A cross tube ties the two front legs of a drone's landing gear together. At each leg a two-part shell grips both tubes; it is divided in the plane of their axes. This part is one of the two halves.

Datum: the crossing of the axes, x up the leg, y square to it on the cross tube's side.
- Both tubes are 20 mm across, and their axes meet at 68°.
- The leg runs through. The cross tube ends 16.4 mm from the crossing.
- The matching half has a clearance hole for a 3.5 mm thread-forming screw at x -11.8, y 17.5, and a pilot hole for another at x 25.9, y 17.5.
- Landing pulls the cross tube with up to about 95 N.
- The shell goes on after both tubes are in place, and neither may be drilled.
- Outdoors, wet, 0 to 40 °C. 600 a year.

A half shell has no undercuts and opens straight out of a mould, so I injection-mould it. PA6 with 30% glass holds thread-forming screws well.

The half-bores are 20 mm, the tubes' own size. The joint face stands 0.4 mm back from the axes, which leaves 0.8 mm between the halves, so the screws squeeze the tubes before the faces can meet. That friction has to hold the 95 N; I will check it with a pull test.

The wall is 2.5 mm. The shell covers 48 mm of the leg and reaches 42 mm along the cross tube, which grips about 25 mm of it.

The screws sit in the two crotches, close to both tubes. At x -11.8 is a boss 7.6 mm across with a 2.9 mm pilot; at x 25.9 is a 3.9 mm clearance hole. Each half therefore takes one thread and one head. A 2.8 mm web joins these points to the shells, and the ends have 1.5° of draft.

CAD program (FreeCAD, mm):

```python
"""Brace tee right."""

import math

import FreeCAD as App
import Part
from FreeCAD import Vector

LEG_D = 20
SPLAY = 22
TEE_WALL, TEE_RUN, TEE_BRANCH, TEE_BOLT, TEE_WEB, TEE_SLIT = 2.5, 24, 42, 17.5, 2.8, 0.4
TEE_BOSS, TEE_PILOT, TEE_CLEAR = (7.6, 10.5), 2.9, 3.9  # for 3.5 mm thread-forming screws


def sin(angle):
    return math.sin(math.radians(angle))


def cos(angle):
    return math.cos(math.radians(angle))


def tan(angle):
    return math.tan(math.radians(angle))


def polar(r, angle):
    return Vector(r * cos(angle), r * sin(angle), 0)


def tee_bolts(angle):
    """Screw places in the two crotches of a tee whose branch leaves its run, the x axis, at that angle."""
    return [Vector((TEE_BOLT * cos(angle) + side * TEE_BOLT) / sin(angle), TEE_BOLT, 0) for side in (-1, 1)]


def tee_bores(angle, r, run, branch):
    """The two tubes of a tee, as one solid."""
    along = Part.makeCylinder(r, 2 * run)
    along.Placement = App.Placement(Vector(TEE_BOLT / tan(angle) / 2 - run, 0, 0), App.Rotation(0, 90, 0))
    off = Part.makeCylinder(r - 0.01, branch)
    off.Placement = App.Placement(Vector(0, 0, 0), App.Rotation(angle, 90, 0))
    return along.fuse(off)


angle = 90 - SPLAY

r, middle = LEG_D / 2, TEE_BOLT / tan(angle) / 2
shell, bores = tee_bores(angle, r + TEE_WALL, TEE_RUN + 1, TEE_BRANCH + 1), tee_bores(angle, r, TEE_RUN + 2, TEE_BRANCH + 2)
left, right = tee_bolts(angle)
neck = [polar(TEE_BRANCH - 6, angle) + polar(r + 1, angle + turn) for turn in (-90, 90)]

points = [
    Vector(middle - TEE_RUN + 2, r, 0),
    Vector(middle + TEE_RUN - 2, r, 0),
    right + Vector(5.5, 2.5, 0),
    *neck,
    left + Vector(-5.5, 2.5, 0),
]
web = Part.Face(Part.makePolygon([*points, points[0]])).extrude(Vector(0, 0, TEE_SLIT + TEE_WEB))
web = web.makeFillet(4, [e for e in web.Edges if all(abs(v.Y - TEE_BOLT - 2.5) < 0.01 for v in e.Vertexes)])

boss = Part.makeCone(TEE_BOSS[0] / 2, TEE_BOSS[0] / 2 - TEE_BOSS[1] * tan(1), TEE_BOSS[1], left)
half = shell.fuse(web).fuse(boss)

for origin, way in ((Vector(middle - TEE_RUN, 0, 0), 180), (Vector(middle + TEE_RUN, 0, 0), 0), (polar(TEE_BRANCH, angle), angle)):  # ends, with their draft
    width = 2 * (r + TEE_WALL) + 0.2
    end = Part.makeBox(5, width, 30, Vector(0, -width / 2, -15))
    end.Placement = App.Placement(origin, App.Rotation(way, -1.5, 0))
    half = half.cut(end)

half = half.cut(bores)
for place, d in ((left, TEE_PILOT), (right, TEE_CLEAR)):
    half = half.cut(Part.makeCylinder(d / 2, TEE_BOSS[1], place))
half = half.common(Part.makeBox(120, 120, 40, Vector(-60, -60, TEE_SLIT)))

result = half.removeSplitter()
Part.show(result)
```
